- Limits how far a camera arm can pan under a drone. The arm must turn 290° each way from the middle; the cable across the axis bears 460°.
- Datum: pan axis, z = 0 on top of the arm's beam.
- The motor between arm and fixed plug is 36 mm across and fills the space from the beam up to z = 16.5; the plug goes on above at about the same diameter.
- A fixed pin, Ø2, sticks out radially from the plug at z = 18.7, to a radius of 19.9 mm.
- The beam leaves the axis on one side only. It is 15 mm wide and 7.5 mm deep.
- The motor pushes with up to 0.16 N m.
- Outdoors, −20 to 50 °C, no lubrication. 20,000 a year.

A finger against a single pin can never allow a full turn in all, and here 580° are wanted. So the stop is a loose ring that moves along: lying on the beam, it first turns with the arm and takes up its own travel against the pin, then the arm takes up its free travel against the ring.

The ring has one tooth at each end. The lower reaches 3.5 mm down beside the beam and has ±151° between the beam's flanks. The upper rises 2.2 mm to the pin and has ±172°. Together that is ±323°, well short of what the cable bears.

At 19 mm radius the motor pushes with 8.4 N, which, even at the tip of the lower tooth, puts only about 12 MPa on its root of 3.2 × 1.4 mm. Glass-filled nylon is ample, and it slides dry.

The bore clears the motor by 0.2 mm, and a height of 17.4 mm leaves 0.3 mm under the pin. Beam and pin hold the ring captive, so it needs no fastening.

CAD program (build123d, mm):

```python
"""Pan stop ring. Rides round the pan motor; z = 0 on the arm's beam. Its upper tooth meets the plug's pin after half a turn, and the beam its lower tooth after another."""

import math
from build123d import *

def tan(degrees):
    return math.tan(math.radians(degrees))


DRAFT = 1.5  # mouldings, and the outside of castings
DRIVE_D = 36
DRIVE_H = 16
PAN_PIN_Z = 2.2
PAN_TOOTH_W = 3.2


def oblong(length, width, radius=0, at=(0, 0)):
    """The corners of a rounded rectangle."""
    return [(at[0] + u * length / 2, at[1] + v * width / 2, radius) for u, v in ((1, -1), (1, 1), (-1, 1), (-1, -1))]


def sketch(corners, on=Plane.XY, inset=0):
    """A face within corners (x, y) or (x, y, radius). inset moves every edge inward."""
    points = [Vector(c[0], c[1]) for c in corners]
    hand = math.copysign(1, sum(a.cross(b).Z for a, b in zip(points, points[1:] + points[:1])))
    turns = []
    for k, corner in enumerate(corners):
        come, go = (points[k] - points[k - 1]).normalized(), (points[(k + 1) % len(points)] - points[k]).normalized()
        bend = math.atan2(come.cross(go).Z, come.dot(go))
        left = Vector(0, 0, 1).cross(come + go).normalized()
        tip = points[k] + left * (hand * inset / math.cos(bend / 2))
        if len(corner) > 2 and corner[2]:
            radius = max(corner[2] - inset * hand * math.copysign(1, bend), min(corner[2], 0.5))
            run = radius * abs(math.tan(bend / 2))
            turns.append([tip - come * run, tip + left * math.copysign(radius / math.cos(bend / 2) - radius, bend), tip + go * run])
        else:
            turns.append([tip])
    edges = []
    for turn, following in zip(turns, turns[1:] + turns[:1]):
        if len(turn) == 3:
            edges.append(Edge.make_three_point_arc(*turn))
        if (following[0] - turn[-1]).length > 1e-5:
            edges.append(Edge.make_line(turn[-1], following[0]))
    return on * Face(Wire(edges))


def layers(corners, levels, on=Plane.XY, mode=Mode.ADD):
    """Lofts an outline through levels (height, inset): walls with draft, steps and bevels."""
    return loft([sketch(corners, on.offset(height), inset) for height, inset in levels], ruled=True, mode=mode)


def drafted(corners, start, end, draft=DRAFT, on=Plane.XY, mode=Mode.ADD):
    """An outline that narrows from start to end."""
    return layers(corners, [(start, 0), (end, abs(end - start) * tan(draft))], on, mode)


def turned(profile, on=Plane.XY, mode=Mode.ADD):
    """Revolves a half section of (radius, height) about the plane's normal."""
    section = Plane(on.origin, x_dir=on.x_dir, z_dir=-on.y_dir)
    return revolve(sketch(profile, section), Axis(on.origin, on.z_dir), mode=mode)


def bearing_plane(angle):
    """The level plane with its x turned to that bearing."""
    return Plane.XY.rotated((0, 0, angle))


bore, top = DRIVE_D / 2 + 0.2, DRIVE_H + PAN_PIN_Z - 0.8
with BuildPart() as ring:
    turned([(bore + 0.17, 0), (bore + 1.7, 0), (bore + 1.53, top), (bore, top)], bearing_plane(90))
    drafted(oblong(1.4, PAN_TOOTH_W, 0, (bore + 0.9, 0)), 0, -3.5, 1)
    drafted(oblong(1.4, PAN_TOOTH_W, 0, (bore + 0.73, 0)), top, top + 2.2, 1)

result = ring.part
```
